Where a drone's leg meets its skid, this part joins the two tubes at a right angle; 400 are needed a year. Both tubes are 30 mm outside with 2 mm walls. From the crossing of their axes, the skid runs through, the leg's square end stands at 24 mm, a 4 mm pin crosses the leg at 45 mm, parallel to the skid, and a 5 mm pin crosses the skid, square to both tubes. Rubber foot rings 52 mm across sit on the skid from 27 mm outward on each side and must touch the ground first. A hard landing pushes with 550 N along the leg, a restraint rope may pull the joint apart with 1 kN, and it all stands in water and grit.

At 400 a year a moulded joint pays, and it lets a bent skid be changed without welding. Glass-filled nylon, PA6-GF30, takes the knocks and doesn't rust.

The barrel fills the 54 mm between the foot rings. Its largest diameter is 48 mm, at the end collars, so the 52 mm rings meet the ground first. The bore is 30.2 mm in the middle and widens by 0.6° toward both ends, where two cores draw out.

For the leg there is a spigot, 25.7 mm across, that goes 38 mm up inside the tube. The tube's end lands on a 32 mm shoulder, which takes the landing load at about 3 MPa. The spigot is hollow, to keep its wall near the barrel's 4 mm and avoid sinks.

The rope's pull goes through the 4 mm pin: 1,000 N on 2 × 3.8 × 4 mm is 33 MPa in the nylon.

The model, in OpenSCAD:

```openscad
// Skid tee.

$fn = 96;
eps = 0.01;

BOTH = [-1, 1];
PIN_DRAFT = 0.6;
LEG_D = 30;
LEG_WALL = 2;
TEE_D = 39;
TEE_L = 54;
TEE_COLLAR = [48, 4];
TEE_SHOULDER = 24;
TEE_TOP = 62;
LEG_PIN_Z = 45;
TEE_RIB = [44, 2.5, 18.5];  // rib: across, wide, from the middle
TEE_BORE = 30.2;
TEE_HOLLOW = 18.5;

collar = TEE_COLLAR[0];
wide = TEE_COLLAR[1];
rib = TEE_RIB[0];
thick = TEE_RIB[1];
place = TEE_RIB[2];
end = TEE_L / 2;
r = TEE_D / 2;
stem = LEG_D / 2 - LEG_WALL - 0.15;

// A whole outline from the half of it that lies at +y.
function mirrored(half) = concat(
    half,
    [for (i = [len(half) - 1 : -1 : 0]) [half[i][0], -half[i][1]]]
);

function unit(v) = v / norm(v);

// The arc of the given radius that rounds corner p between its neighbours a and b.
function rounded(a, p, b, radius, steps = 16) =
    let (
        u = unit(a - p),
        v = unit(b - p),
        half = acos(u * v) / 2,
        centre = p + unit(u + v) * radius / sin(half),
        from = p + u * radius / tan(half) - centre,
        start = atan2(from[1], from[0]),
        sweep = (180 - 2 * half) * sign(cross(-u, v))
    )
    [for (i = [0 : steps])
        centre + radius * [cos(start + sweep * i / steps), sin(start + sweep * i / steps)]];

module rod(d, length) {
    cylinder(d = d, h = length);
}

// A drafted cutter, run on by eps at both ends.
module cone(d, length, angle = PIN_DRAFT) {
    translate([0, 0, -eps])
        cylinder(
            h = length + 2 * eps,
            r1 = d / 2 + eps * tan(angle),
            r2 = d / 2 - (length + eps) * tan(angle)
        );
}

// A profile of radii and heights, revolved about z.
module turned(profile) {
    rotate_extrude() polygon(profile);
}

// Those of the skid from each side, and that of the stem.
module tee_bores() {
    for (i = BOTH)
        rotate([0, 90 * i, 0]) cone(TEE_BORE, TEE_L / 2, -PIN_DRAFT);
    translate([0, 0, TEE_TOP]) rotate([180, 0, 0]) cone(TEE_HOLLOW, TEE_TOP);
}

module barrel() {
    foot = [r, end - wide];
    inner = [collar / 2, end - wide + 0.5];
    outer = [collar / 2, end];
    axis = [0, end];
    rotate([0, 90, 0])
        turned(mirrored(concat(
            [
                [r, place - thick / 2],
                [rib / 2, place - thick / 4],
                [rib / 2, place + thick / 4],
                [r, place + thick / 2],
                foot
            ],
            rounded(foot, inner, outer, 1),
            rounded(inner, outer, axis, 1.5),
            [axis]
        )));
}

module stem() {
    turned([
        [0, 0],
        [stem, 0],
        // shoulder
        [stem, TEE_SHOULDER - 3.5],
        [LEG_D / 2 + 1, TEE_SHOULDER - 3],
        [LEG_D / 2 + 1, TEE_SHOULDER - 0.1],
        [stem, TEE_SHOULDER],
        [stem, TEE_TOP - 1],
        [stem - 1, TEE_TOP],
        [0, TEE_TOP]
    ]);
}

difference() {
    union() {
        barrel();
        stem();
    }
    tee_bores();
    translate([-LEG_D, 0, LEG_PIN_Z]) rotate([0, 90, 0]) rod(4, 2 * LEG_D);
    translate([0, -TEE_D, 0]) rotate([-90, 0, 0]) rod(5, 2 * TEE_D);
}
```
